This is the foot of a robot arm: it carries the waist reducer and houses the cables. Datum: waist axis at floor level, x forward, y left.

- Pedestal: 350 square, four M16 anchors on a 270 square.
- Reducer output: Ø150 face at z 96, twelve M10 on Ø120 from 15°, Ø8 dowel at x 44, grease port at x −44 for an M6 fitting from below. Its case, Ø222, stays above z 104.
- Cable sleeve on the axis: Ø45, with a Ø70 flange below, four M4 on Ø58.
- Turning disc: Ø366, z 150 to 169.
- Connector plate: at x −222, 196 wide, z 24 to 181; M5 at y 0 and ±89, z 33 and 172.
- Stop bar: 20 square, centred at y 127, z 64 to 147. It takes 9.4 kN sideways at z 140, bends by 15 in a crash and is drawn out to the left. A cover, 94 × 92 × 2, shuts the opening there: seat at y 150, z 54 to 146; M4 at x ±41, z 66 and 136.
- Floor plate: Ø300 × 2, clear of the floor.

A 25 mm cable bundle loops at R96 below the reducer. Loads: 3,000 Nm tilting in a crash, 1,200 Nm about the axis. Indoors; 300 a year.

The base has to be stiff, hollow and open at the back and below, so I cast it in sand round one core. Ductile iron suits it: its weight does no harm here, and it takes the stop's blow without cracking.

The foot is 20 mm thick. A 12 mm deck spans the drum and leaves the cable loop some 70 mm of height. Under the reducer the deck is 20 mm thick. The tilting moment puts 4×3,000/(12×0.12) = 8.3 kN on the worst M10, which is modest for that screw.

The connector box rises to 185 mm, so its front is hollowed to R188, 5 mm clear of the disc. The stop bar stands in a slot 20.2 mm wide whose sides end at z 104; above that a window 68 mm wide leaves it room to bend. A recess of Ø302, 6 mm deep, keeps the floor plate and its screw heads off the pedestal. The casting is painted, with its fits and earthing face masked.

The part in CadQuery (millimetres):

```python
"""Base."""

import math
import cadquery as cq

DRAFT = math.tan(math.radians(1.2))
STOCK = 2  # on cast faces that are machined
LEAD_IN = 0.5
PIN_PLAY = 0.03  # the hole that a dowel slides in is reamed so much over
PITCH = {4: 0.7, 5: 0.8}
CLEAR = {10: 11}
MARK = (3, 1.5)  # a zero mark: diameter, depth

J1_OUTPUT = (150, 54)  # diameter, height of its face
J1_DOWEL = ((44, 0), 8)  # in the output: place, diameter
J1_PORT = (-44, 0)  # where grease leaves through the output
FOOT, FOOT_T, ANCHORS = 310, 20, 270
RELIEF = (150, 4)  # under the foot
DRUM_R, DRUM_TOP, BASE_WALL = 154, 147, 9
DISC_R, DISC = 183, (150, 167)
BOX_REAR, BOX_HALF, BOX_TOP = -222, 102, 185
BOX_MOUTH = (-78, 78, 44, 160, 8)
BASE_ROOM_R, DECK, HUB_R = 140, (78, 90), 84
J1_SEAT = DISC[0]
J1_CARRIER = J1_SEAT - J1_OUTPUT[1]
HUB = (J1_CARRIER - 20, J1_CARRIER + 5)  # the deck's middle
STOP_R = 127
STOP_BAR, STOP_BAR_FOOT, STOP_BAR_SCREW, STOP_EDGE = 20, 64, 72, 104  # its side; the heights of its foot, its screw and the slot's edge
STOP_SEAT, STOP_BOSS_FACE, STOP_FACE = STOP_R - STOP_BAR / 2, 103, 150  # the slot's floor, the boss behind it, the cover's seat
STOP_BOSS = ((-30, 30, STOP_BOSS_FACE, 146, 6), 50, STOP_EDGE + STOCK)  # outline, from, to
STOP_PAD, STOP_PAD_FACE = (-51, 51, 130, DRUM_R + 0.5, 4), (-64, 64, FOOT_T + 4, 162, 11)
STOP_SLOT = (-STOP_BAR / 2 - 0.1, STOP_BAR / 2 + 0.1, STOP_BAR_FOOT - 6, STOP_EDGE + 8, 5.5)
STOP_WINDOW = (-34, 34, STOP_EDGE, 160, 8.5)
STOP_COVER_SCREWS = [(x, z) for x in (-41, 41) for z in (66, 136)]
BOTTOM_D = 300
BOTTOM_SEAT = RELIEF[1] + STOCK
SLEEVE_D = 45
PLATE_SCREWS = [(y, z) for y in (-89, 0, 89) for z in (33, 172)]
BASE_EARTH, EARTH_FACE = (0, 88), -DRUM_R  # left bare
LOOP_R = 96
LOOP_START = 220
P_CLIP_TAB = 10
CLIP_BORE = 24
CLIP_SCREW_R = LOOP_R + CLIP_BORE / 2 + P_CLIP_TAB


def rounded(a0, a1, b0, b1, r, inset=0):
    """A rectangle with round corners."""
    return (
        cq.Sketch()
        .push([((a0 + a1) / 2, (b0 + b1) / 2)])
        .rect(a1 - a0 - 2 * inset, b1 - b0 - 2 * inset)
        .reset()
        .vertices()
        .fillet(r - inset)
    )


def drafted(outline, foot, tip):
    """A rounded block that narrows from its foot."""
    end = rounded(*outline, inset=abs(tip - foot) * DRAFT)
    return (
        cq.Workplane("XY", origin=(0, 0, foot))
        .placeSketch(rounded(*outline), end.moved(cq.Location((0, 0, tip - foot))))
        .loft(ruled=True)
    )


def spun(*profile):
    """A profile of (radius, level), revolved about z."""
    return cq.Workplane("XZ").polyline(profile).close().revolve()


def peg(r, foot, tip, draft=DRAFT):
    """A cone that narrows from its foot."""
    return spun((0, foot), (r, foot), (r - draft * abs(tip - foot), tip), (0, tip))


def tapped(places, size, depth):
    """Tapped blind holes at the places of a workplane, along its normal."""
    r, core = size / 2, (size - PITCH[size]) / 2
    drilled = depth + 2 * PITCH[size]
    hole = spun((0, 0), (r, 0), (r, depth), (core, depth), (core, drilled), (0, drilled + 0.36 * core)).val()
    return places.eachpoint(lambda loc: hole.moved(loc), True)


# Outside
foot = drafted((-FOOT / 2, FOOT / 2, -FOOT / 2, FOOT / 2, 6), FOOT_T, 0)
relief = drafted((-RELIEF[0] / 2, RELIEF[0] / 2, -FOOT, FOOT, 5), -STOCK - 1, RELIEF[1])
box = drafted((BOX_REAR - 5, -60, -BOX_HALF, BOX_HALF, 7), FOOT_T, BOX_TOP).faces(">Z").edges().fillet(3)
disc_room = (
    spun((0, DRUM_TOP - 3), (DISC_R + 5, DRUM_TOP - 3), (DISC_R + 6.2, BOX_TOP + 5), (0, BOX_TOP + 5))
    .faces("<Z").edges().fillet(4)
)
drum = peg(DRUM_R, FOOT_T, DRUM_TOP).faces(">Z").edges().fillet(2)
drum_room = peg(DRUM_R - BASE_WALL - 1.5, DRUM_TOP + 1, DECK[1]).faces("<Z").edges().fillet(5)

base = (
    foot.cut(relief)
    .union(box)
    .cut(disc_room)
    .union(drum)
    .union(drafted(STOP_PAD, FOOT_T, DRUM_TOP))
    .cut(drum_room)
    .union(peg(HUB_R, DECK[1] - 1, HUB[1], 3 * DRAFT))
    .union(drafted(STOP_BOSS[0], DECK[1] - 1, STOP_BOSS[2]))
)

# Room
room = (
    cq.Workplane("XY", origin=(0, 0, FOOT_T + 8))
    .placeSketch(rounded(BOX_REAR + 14, -60, -BOX_HALF + 11, BOX_HALF - 11, 8))
    .extrude(BOX_TOP - FOOT_T - 16)
)
drum_wall = cq.Workplane("XY").circle(DRUM_R + 2).extrude(BOX_TOP)
disc_wall = (
    cq.Workplane("XY", origin=(0, 0, DRUM_TOP - 11))
    .circle(DISC_R + 13)
    .extrude(BOX_TOP - DRUM_TOP + 11)
    .faces("<Z").edges().fillet(10)
)
mouth = cq.Workplane("YZ", origin=(BOX_REAR - 30, 0, 0)).placeSketch(rounded(*BOX_MOUTH)).extrude(50)
passage = (
    cq.Workplane("YZ", origin=(BOX_REAR + 30, 0, 0))
    .placeSketch(rounded(-66, 66, FOOT_T + 10, DECK[0] - 3, 10))
    .extrude(-100 - BOX_REAR - 30)
)
under_deck = (
    spun((0, -25), (BASE_ROOM_R, -25), (BASE_ROOM_R, DECK[0]), (HUB_R + 2, DECK[0]), (HUB_R, HUB[0]), (0, HUB[0]))
    .faces(">Z").edges(cq.selectors.RadiusNthSelector(-1)).fillet(5)
)
stop_boss = (
    cq.Workplane("XY", origin=(0, 0, STOP_BOSS[1]))
    .placeSketch(rounded(*STOP_BOSS[0]))
    .extrude(DECK[0] + 1 - STOP_BOSS[1])
    .faces("<Z").edges().fillet(5)
)
room = room.cut(drum_wall).cut(disc_wall).union(mouth).union(passage).union(under_deck).cut(stop_boss)
base = base.cut(room)

# Rear face
base = base.cut(cq.Workplane("YZ", origin=(BOX_REAR, 0, 0)).rect(500, 500).extrude(-10))

# Stop: the cover's seat, the window and the slot
for pocket, floor in ((STOP_PAD_FACE, STOP_FACE), (STOP_WINDOW, STOP_SEAT), (STOP_SLOT, STOP_SEAT)):
    base = base.cut(
        cq.Workplane("XZ", origin=(0, DRUM_R + 2, 0)).placeSketch(rounded(*pocket)).extrude(DRUM_R + 2 - floor)
    )

# Deck: drains and harness clip
deck = cq.Workplane("XY", origin=(0, 0, DECK[0]))
clip_turn = math.radians(LOOP_START)
clip_screw = (CLIP_SCREW_R * math.cos(clip_turn), CLIP_SCREW_R * math.sin(clip_turn))
base = base.cut(deck.polarArray(226 / 2, 0, 360, 6).circle(8 / 2).extrude(DECK[1] - DECK[0]))
base = base.cut(
    cq.Workplane("XY", origin=(0, 0, DECK[0])).pushPoints([clip_screw]).circle(5 / 2).extrude(DECK[1] - DECK[0])
)

# J1 zero
base = base.cut(
    cq.Workplane("XZ", origin=(-DISC_R - 12, 0, BOX_TOP))
    .polyline([(0, 0), (MARK[0] / 2, 0), (MARK[0] / 2, -MARK[1]), (0, -MARK[1] - 0.36 * MARK[0] / 2)])
    .close()
    .revolve()
)

# Foot: anchor holes, M16, and the seat and screws of the bottom plate
base = base.cut(cq.Workplane("XY").rarray(ANCHORS, ANCHORS, 2, 2).circle(18 / 2).extrude(FOOT_T))
base = base.cut(cq.Workplane("XY").circle((BOTTOM_D + 2) / 2).extrude(BOTTOM_SEAT))
base = base.cut(tapped(cq.Workplane("XY", origin=(0, 0, BOTTOM_SEAT)).polarArray(290 / 2, 0, 360, 6), 4, 8))

# Hub: sleeve seat and carrier seat, with their lead-ins
sleeve_r, carrier_r = SLEEVE_D / 2, J1_OUTPUT[0] / 2
base = base.cut(
    spun(
        (0, HUB[0]),
        (sleeve_r + LEAD_IN, HUB[0]),
        (sleeve_r, HUB[0] + LEAD_IN),
        (sleeve_r, J1_CARRIER),
        (carrier_r, J1_CARRIER),
        (carrier_r, HUB[1] - LEAD_IN),
        (carrier_r + LEAD_IN, HUB[1]),
        (0, HUB[1]),
    )
)

# Hub: carrier screws, grease outlet, sleeve screws
base = base.cut(
    cq.Workplane("XY", origin=(0, 0, HUB[0]))
    .polarArray(120 / 2, 15, 360, 12)
    .circle(CLEAR[10] / 2)
    .extrude(HUB[1] - HUB[0])
)
base = base.cut(
    cq.Workplane("XY", origin=(0, 0, HUB[0])).pushPoints([J1_PORT]).circle(6 / 2).extrude(HUB[1] - HUB[0])
)
base = base.cut(tapped(cq.Workplane("XY", origin=(0, 0, HUB[0])).polarArray(58 / 2, 45, 360, 4), 4, 10))

# Dowel
dowel_r = (J1_DOWEL[1] + PIN_PLAY) / 2
pilot_r = J1_DOWEL[1] / 2 - 0.1
base = base.cut(
    cq.Workplane("XZ", origin=(*J1_DOWEL[0], J1_CARRIER))
    .polyline([(0, 0), (dowel_r, 0), (dowel_r, -9), (pilot_r, -9), (pilot_r, -10), (0, -10 - 0.36 * pilot_r)])
    .close()
    .revolve()
)

# Behind: plate screws, earth face, earth screw
base = base.cut(tapped(cq.Workplane("YZ", origin=(BOX_REAR, 0, 0)).pushPoints(PLATE_SCREWS), 5, 10))
base = base.cut(
    cq.Workplane("YZ", origin=(EARTH_FACE, 0, 0)).pushPoints([BASE_EARTH]).circle(24 / 2).extrude(-STOCK - 0.6)
)
base = base.cut(tapped(cq.Workplane("YZ", origin=(EARTH_FACE, 0, 0)).pushPoints([BASE_EARTH]), 5, 11))

# Left: stop bar screw, stop cover screws
base = base.cut(
    cq.Workplane("XZ", origin=(0, STOP_SEAT, 0))
    .pushPoints([(0, STOP_BAR_SCREW)])
    .circle(6 / 2)
    .extrude(STOP_SEAT - STOP_BOSS_FACE + 0.6)
)
base = base.cut(tapped(cq.Workplane("XZ", origin=(0, STOP_FACE, 0)).pushPoints(STOP_COVER_SCREWS), 4, 8))

result = base
```
